- Fixed support for the front bearing of a robot arm's turning forearm.
- Datum: front face of a gearbox lid, on the roll axis, z forward.
- Lid: Ø40 bore, 8 deep. Four M4 screws come through it from behind at radius 29.5 (5°, 95°, 185°, 275°) and reach z 6.2. Other screw heads on the lid limit the part to Ø73 there.
- Bearing 25 × 47 × 12, its front face at z 70, held by its outer ring.
- A ring-shaped cap, Ø62, closes that end, with four M3 × 8 screws at radius 27.2, at 45°; it is 3 thick.
- Turning inside: Ø31 up to z 3, then Ø30.
- An outer cover leaves Ø63.6 at the front end.
- Loads: 1 kN across the bearing, 13 N·m about the axis from an end stop in the cap.
- Quantity: 3 a year.

This is a short cantilever: 1 kN, 64 mm out from the lid. It is round throughout, so I turn it from 6061, with the spigot and the bearing seat true to one axis.

A Ø68 flange, 6 mm thick, takes the M4 screws over its full thickness. A spigot of Ø39.97, 4 mm long, centres the barrel in the lid. The front end is Ø62, like the cap, and leaves a 7.5 mm wall round the bearing for the cap's M3 threads. The bearing seat is 0.01 mm tight and ends at a Ø42 shoulder.

Between the ends little metal is needed. The waist is Ø44 outside and Ø35 inside, which clears the turning parts by at least 2 mm. At the flange, 1 kN × 58 mm on a section modulus of 5,000 mm³ gives 12 MPa.

The part in CadQuery (millimetres):

```python
"""Roll barrel. z runs forward along the roll axis, and the lid's front face, the brief's datum, is at z = 94."""

import math
import cadquery as cq

PITCH = {3: 0.5, 4: 0.7, 5: 0.8, 6: 1.0, 8: 1.25, 10: 1.5}
LEAD_IN = 0.5
SEAT_FIT = 0.01
RUNNING_FIT = 0.03


def polar(radius, angle, centre=(0, 0)):
    return centre[0] + radius * math.cos(math.radians(angle)), centre[1] + radius * math.sin(math.radians(angle))


def pattern(radius, count, start=0.0, centre=(0, 0)):
    return [polar(radius, start + 360 * k / count, centre) for k in range(count)]


LID_FRONT = 94
ROLL_FRONT_BEARING = 47  # outside diameter of the 6005
BARREL_FRONT = 164
BARREL_BOLTS = pattern(29.5, 4, 5)
CAP_BOLTS = pattern(27.2, 4, 45)

start = LID_FRONT - 4
pilot = (40 - RUNNING_FIT) / 2
seat = (ROLL_FRONT_BEARING - SEAT_FIT) / 2
shoulder_edge = 0.4  # the relief behind the bearing is only 1 deep

# Half of the section as (radius, z), anticlockwise, with its outer corners chamfered
section = [
    (pilot - LEAD_IN, start),
    (pilot, start + LEAD_IN),
    (pilot, LID_FRONT),
    (34 - LEAD_IN, LID_FRONT),
    (34, LID_FRONT + LEAD_IN),
    (34, LID_FRONT + 6 - LEAD_IN),
    (34 - LEAD_IN, LID_FRONT + 6),
    (22, LID_FRONT + 6),
    (22, BARREL_FRONT - 16),
    (31 - LEAD_IN, BARREL_FRONT - 16),
    (31, BARREL_FRONT - 16 + LEAD_IN),
    (31, BARREL_FRONT - LEAD_IN),
    (31 - LEAD_IN, BARREL_FRONT),
    (seat + LEAD_IN, BARREL_FRONT),
    (seat, BARREL_FRONT - LEAD_IN),
    (seat, BARREL_FRONT - 12),
    (21 + shoulder_edge, BARREL_FRONT - 12),
    (21, BARREL_FRONT - 12 - shoulder_edge),
    (21, BARREL_FRONT - 13),
    (17.5 + LEAD_IN, BARREL_FRONT - 13),
    (17.5, BARREL_FRONT - 13 - LEAD_IN),
    (17.5, start + LEAD_IN),
    (17.5 + LEAD_IN, start),
]

barrel = cq.Workplane("XZ").polyline(section).close().revolve(360, (0, 0, 0), (0, 1, 0))

# M4 through the lid flange
lid_holes = cq.Workplane("XY", origin=(0, 0, LID_FRONT)).pushPoints(BARREL_BOLTS).circle(4 / 2).extrude(6)

# M3 for the cap: the thread, then the tapping drill beyond it
cap_face = cq.Workplane("XY", origin=(0, 0, BARREL_FRONT))
cap_threads = cap_face.pushPoints(CAP_BOLTS).circle(3 / 2).extrude(-7)
cap_drills = cap_face.pushPoints(CAP_BOLTS).circle((3 - PITCH[3]) / 2).extrude(-(7 + 2 * PITCH[3]))

result = barrel.cut(lid_holes).cut(cap_threads).cut(cap_drills)
```
